- Drops of chemical run down the inner face of a cabinet's door and of its window. This part must lead them back inside, clear of the front wall.
- Datum: the pane's inner face and vertical centreline. The front wall lies 3 to 15 mm behind that face; its opening is 642 mm wide.
- The part's upper edge lies 72 mm above the lower edge of the door opening, or 33 mm above that of the window opening. One part serves both.
- On the door, a row of 16 mm air holes is centred 46 mm above the opening's lower edge. They must stay open.
- The door swings outward about an axis 338 mm left of centre and 16.5 mm in front of the pane's inner face.
- Both panes are clear PVC. Fumes and splashes are of KOH, HCl, HF or H2O2. There is no load but its own weight.
- 160 a year.

The drops must fall more than 15 mm behind the pane, or they land on the front wall.

- **Material and process:** 6 mm PVC strip, 34 mm wide, bevelled along one edge and sawn to length. PVC withstands the fumes and bonds to the PVC pane with solvent cement, so no screw holes pierce the pane.
- **Bevel:** at 45° it gives a bond 6 x 1.41 = 8.5 mm high and also sets the downward slope.
- **Reach:** the lower face is 28 mm wide, so its edge hangs 28 x 0.707 = 19.8 mm behind the pane. Drops fall 4.8 mm inside the wall.
- **Height:** the strip hangs 28.3 mm down, which fits the 33 mm at the window. On the door the bond ends 9.5 mm above the air holes.
- **Length:** at 630 mm the far corner swings on a radius of 654 mm and passes the opening's edge, at 659 mm. A strip as long as the opening would swing at 660 mm and catch. One of 610 mm would stop 16 mm short of the opening's edge at each end, and drops there would run past it onto the front wall. The last 6 mm at each end stay uncaught, as room for the swing, and drops there still reach the wall.

The part in CadQuery (millimetres):

```python
"""Drip strip. Six-millimetre strip, bevelled at 45 degrees where it is cemented to its pane.

Drawn lying flat, with the origin at the middle of its upper edge, on the pane's inner face.
In place it is tipped 45 degrees about x, with its free edge down.
"""

import cadquery as cq

STRIP_L = 630
STRIP_SECTION = [(0, 0), (34, 0), (34, -6), (6, -6)]

result = cq.Workplane("YZ").polyline(STRIP_SECTION).close().extrude(STRIP_L / 2, both=True)
```
